A patrol quadcopter's belly needs a cover that comes off for battery changes and slides down 60° walls into a charging dock. With the datum at the rotors' middle on the airframe's seam (x aft, z up), it meets the nylon belly at z −15.6, which is 52 mm wide from x −79 to 30, tapers to 41 mm at x 98, and has 1.2 mm sides that lean in to 40 mm across at z −4.6, M2 threads at (−74, ±9) and (92, ±15), a bulkhead at x −21 and, over each foot, a 4 mm post that ends at z −15.6. It carries a 37 mm charging coil, 2 mm thick, at x 75 and 2.5 mm above the dock's floor at z −21.5, a range sensor looking down at x −64 on M2 holes 16 mm apart, and feet at (−72.5, ±19.5), (61, ±17) taking up to 14 N each; it lets rain out, and cooling air at x −38, where a fingertip may press with 20 N, and 200 are made a year.

Printed in ASA on its flat outside, the hatch needs no support. The floor is 1 mm thick, because the coil lies on it and 1.5 mm feet make up the rest of the 2.5 mm gap. A bevel 2.6 mm high, leaning 30° from upright, matches the dock's walls.

Six tabs reach 1.5 mm into the belly with 0.5 mm of play on each side. The length is drawn 0.7 mm long for shrinkage, so the rear countersinks are slots. Posts over the feet carry landing loads up to the airframe.

Air leaves by eighteen slots, 12 × 2.2 mm, in two rows with a rib between them. A fingertip resting on three of the 2.3 mm bars gives 6.7 × 12 / 8 = 10 N mm in each, or 26 MPa, which still has to be tested. Seven holes drain the floor, and the ring that centres the coil has gaps for water.

The part in CadQuery (millimetres):

```python
"""Hatch."""

import math
import cadquery as cq

WALL = 1.6  # cross ribs
THIN, SKIN = 1.2, 1  # sides of hatch and belly, and the tabs; the floor, and the ring round the coil
SHRINK = 0.008
ALLOWANCE = SHRINK / 2
FRAME_X, FRAME_T = -79, 4.6  # front end of belly and hatch, and how far under the airframe's seam the belly's sides begin to spread
KEEL_Z, KEEL_TOP_HALF, KEEL_HALF = -15.6, 20, 26
KEEL_TAPER_X, KEEL_END_X, KEEL_END_HALF, KEEL_R = 30, 98, 20.5, 3
KEEL_FLARE = math.degrees(math.atan2(KEEL_HALF - KEEL_TOP_HALF, -KEEL_Z - FRAME_T))
KEEL_INSIDE = KEEL_TOP_HALF - THIN / math.cos(math.radians(KEEL_FLARE))
VENT_PITCH = 4.5
VENT_W = 2.2
BULKHEAD_X = -21
BELLY_Z = -20
BEVEL_H, BEVEL_LEAN = 2.6, 30  # it slides down the 60 degree walls of the dock's cradle
FLOOR_Z = BELLY_Z + SKIN
LIP, PLAY, LEAD_IN = 1.5, 0.3, 0.4
LIP_XS, LIP_L = (-62, -10, 22), 10
OUTLET_X, OUTLET_L, OUTLETS = -38, 12, 9  # a row of slots on each side of a rib
RIB_XS, RIB_H = (OUTLET_X, BULKHEAD_X), 3
FOOT_POST_D = 4
FEET = [(x, side * y) for x, y in ((-72.5, 19.5), (61, 17)) for side in (-1, 1)]  # inside the bevel's line, clear of the cradle's walls
DRAIN_D, DRAINS = 2.5, [(x, side * y) for x, y in ((-17, 20), (35, 21), (53, 19.5)) for side in (-1, 1)]
POST_H = 4  # under the range sensor
SUNK_D = 4.5
PRINTED_CLEAR = 2.4
INSERT_D = 3
BOSS_D = 6
HATCH_SCREWS = [(x, side * y) for x, y in ((-74, 9), (92, 15)) for side in (-1, 1)]
COIL_X = 75
FERRITE_D = 37
COIL_T = 1.2
FERRITE_T = 0.8
RANGE_X = -64
RANGE_PITCH = 16
RANGE_OPTICS = (5, 8)


def tan(degrees):
    return math.tan(math.radians(degrees))


def level(z):
    return cq.Workplane("XY", origin=(0, 0, z))


def mirrored(half):
    """A closed outline from its half on the -y side."""
    return [*half, *[(x, -y) for x, y in reversed(half)]]


def at_height(points, z):
    return [cq.Vector(x, y, z) for x, y in points]


HATCH_ALLOWANCE = ALLOWANCE * (KEEL_END_X - HATCH_SCREWS[0][0])
RANGE_SCREWS = [(RANGE_X, side * RANGE_PITCH / 2) for side in (-1, 1)]


def keel_plan(inset, z, longer=0):
    points = mirrored([(FRAME_X, -KEEL_HALF), (KEEL_TAPER_X, -KEEL_HALF), (KEEL_END_X + longer, -KEEL_END_HALF)])
    plan = cq.Wire.makePolygon(at_height(points, z), close=True)
    plan = plan.fillet2D(KEEL_R, [v for v in plan.Vertices() if v.X > KEEL_TAPER_X + 1])
    return plan.offset2D(-inset)[0] if inset else plan


def hatch_body(inset, bottom):
    """The hatch from its seam down to bottom, bevelled all round."""
    knee_z = BELLY_Z + BEVEL_H
    knee = keel_plan(inset, knee_z, HATCH_ALLOWANCE)
    base = keel_plan(inset + (knee_z - bottom) * tan(BEVEL_LEAN), bottom, HATCH_ALLOWANCE)
    bevel = cq.Workplane("XY").newObject([knee, base]).toPending().loft(ruled=True)
    return cq.Workplane("XY").newObject([knee]).toPending().extrude(KEEL_Z - knee_z).union(bevel)


hatch = hatch_body(0, BELLY_Z).cut(hatch_body(THIN, FLOOR_Z))

# tabs that locate the hatch inside the keel
lip_y, root_y = KEEL_INSIDE + KEEL_HALF - KEEL_TOP_HALF - LIP * tan(KEEL_FLARE) - PLAY, KEEL_HALF - THIN
tab = (
    cq.Workplane("YZ")
    .polyline([(lip_y - THIN, FLOOR_Z), (root_y, FLOOR_Z), (root_y, KEEL_Z - PLAY), (lip_y, KEEL_Z - PLAY), (lip_y, KEEL_Z + LIP - LEAD_IN),
               (lip_y - LEAD_IN, KEEL_Z + LIP), (lip_y - THIN, KEEL_Z + LIP)])
    .close()
    .extrude(LIP_L / 2, both=True)
)
for x in LIP_XS:
    hatch = hatch.union(tab.translate((x, 0, 0))).union(tab.mirror("XZ").translate((x, 0, 0)))

hatch = hatch.union(level(FLOOR_Z).pushPoints(HATCH_SCREWS).circle(BOSS_D / 2).extrude(KEEL_Z - FLOOR_Z))
hatch = hatch.union(level(FLOOR_Z).pushPoints(FEET).circle(FOOT_POST_D / 2).extrude(KEEL_Z - FLOOR_Z))
hatch = hatch.union(level(FLOOR_Z).pushPoints(RANGE_SCREWS).circle(BOSS_D / 2).circle(INSERT_D / 2).extrude(POST_H))

# a ring centres the coil; water leaves by its gaps
ring = (
    level(FLOOR_Z)
    .center(COIL_X, 0)
    .circle(FERRITE_D / 2 + PLAY + SKIN)
    .circle(FERRITE_D / 2 + PLAY)
    .extrude(COIL_T + FERRITE_T)
)
gaps = level(FLOOR_Z).center(COIL_X, 0).polarArray(FERRITE_D / 2, 120, 120, 2).rect(BOSS_D, BOSS_D).extrude(COIL_T + FERRITE_T)
hatch = hatch.union(ring.cut(gaps))

# cross ribs: one runs between the outlets, one ends 0.4 under the belly's bulkhead
hatch = hatch.union(level(FLOOR_Z).pushPoints([(x, 0) for x in RIB_XS]).rect(WALL, 2 * KEEL_HALF - THIN).extrude(RIB_H))

# cooling air leaves here
hatch = hatch.cut(
    level(BELLY_Z)
    .center(OUTLET_X, 0)
    .rarray(OUTLET_L + 2 * WALL, VENT_PITCH, 2, OUTLETS)
    .slot2D(OUTLET_L, VENT_W)
    .extrude(SKIN)
)
hatch = hatch.cut(
    level(BELLY_Z)
    .center(RANGE_X, 0)
    .rect(RANGE_OPTICS[0] + 1, RANGE_OPTICS[1] + 1)
    .extrude(SKIN)
    .edges("|Z")
    .fillet(0.5)
)
# rain that comes in with the air
hatch = hatch.cut(level(BELLY_Z).pushPoints([*DRAINS, (COIL_X, 0)]).circle(DRAIN_D / 2).extrude(SKIN))

# countersunk screws enter from below
below = cq.Workplane(cq.Plane(origin=(0, 0, BELLY_Z), xDir=(1, 0, 0), normal=(0, 0, -1)))
hatch = (
    hatch.copyWorkplane(below)
    .pushPoints(HATCH_SCREWS[:2])
    .cskHole(PRINTED_CLEAR, SUNK_D, 90, depth=KEEL_Z - BELLY_Z)
)
sunk_h = (SUNK_D - PRINTED_CLEAR) / 2
for x, y in HATCH_SCREWS[2:]:  # the rear countersinks are slots
    hatch = hatch.cut(
        cq.Workplane("XY", origin=(x + HATCH_ALLOWANCE, y, BELLY_Z))
        .slot2D(2 * HATCH_ALLOWANCE + SUNK_D, SUNK_D)
        .workplane(offset=sunk_h)
        .slot2D(2 * HATCH_ALLOWANCE + PRINTED_CLEAR, PRINTED_CLEAR)
        .workplane(offset=KEEL_Z - BELLY_Z - sunk_h)
        .slot2D(2 * HATCH_ALLOWANCE + PRINTED_CLEAR, PRINTED_CLEAR)
        .loft(ruled=True)
    )

result = hatch
```
